- Fuel inlet that can be turned to face the tank before it is tightened, on a model engine's carburetor.
- A brass housing passes through it and clamps it between two faces 5.38 mm apart, with a fibre washer on each side (5.1 x 8 mm, 0.44 mm thick when squeezed).
- Housing, measured down from the upper face: 5 mm across for the first 1.5 mm, then a 4.2 mm waist from 1.9 to 5 mm. A 1 mm cross hole at 2.69 mm takes in the fuel.
- The carburetor's air intake, 12.3 mm across, stands beside it, 12.5 mm from axis to axis, and rises to 1.88 mm below the upper face.
- Fuel tube: silicone, 2.5 mm bore, pushed on by hand.
- Methanol with oil, vibration, warmth from the engine.
- 3,000 needed a year.

A ring with a side spout is awkward to turn but easy to mould, so it is glass-filled nylon, PA6-GF30.

The ring is 4.5 mm high, which fills the space between the squeezed washers, and 10 mm across, so its faces support the 8 mm washer right to its rim. Its bore is 5.2 mm at mid-height. The housing's 5 mm land centres it, and the waist below leaves a ring of about 0.5 mm for fuel. The spout opens at mid-height, opposite that waist, so fuel reaches the cross hole whichever way the spout points. The spout reaches 11 mm from the axis, though, so it hits the air intake if it is turned to within about 40° of it.

The spout is 3.4 mm across with a 4.1 mm barb, and tapers to 3 mm at its end so the tube starts easily. Its passage widens from 1.5 to 1.8 mm outward, which lets the core pin draw. Ring and bore taper both ways from mid-height for the same reason.

The model, in CadQuery:

```python
"""Banjo, about the middle of its ring, 2.69 mm below the housing's upper face; z points up."""

import cadquery as cq


def section(*points):
    """Half section of a round piece about Z, from (diameter, z) points."""
    corners = [(0, points[0][1]), *[(d / 2, z) for d, z in points], (0, points[-1][1])]
    return cq.Workplane("XZ").polyline(corners).close()


def along_x(*points):
    """Round piece about X, from (diameter, x) points."""
    corners = [(points[0][1], 0), *[(x, d / 2) for d, x in points], (points[-1][1], 0)]
    return cq.Workplane("XY").polyline(corners).close().revolve(360, (0, 0), (1, 0))


BANJO_H = 4.5
BANJO_D, BANJO_BORE = 10, 5.2
BANJO_TUBE = [(3.4, 3), (3.4, 8), (4.1, 8.2), (3, 11)]
BANJO_IN = [(1.4, 0), (1.8, 11)]

bore = section(
    (BANJO_BORE + 0.1, -BANJO_H / 2), (BANJO_BORE, 0), (BANJO_BORE + 0.1, BANJO_H / 2)
).revolve(360, (0, 0), (0, 1))

banjo = (
    section((BANJO_D - 0.4, -BANJO_H / 2), (BANJO_D, 0), (BANJO_D - 0.4, BANJO_H / 2))
    .revolve(360, (0, 0), (0, 1))
    .union(along_x(*BANJO_TUBE))
    .cut(bore)
    .cut(along_x(*BANJO_IN))
)

result = banjo
```
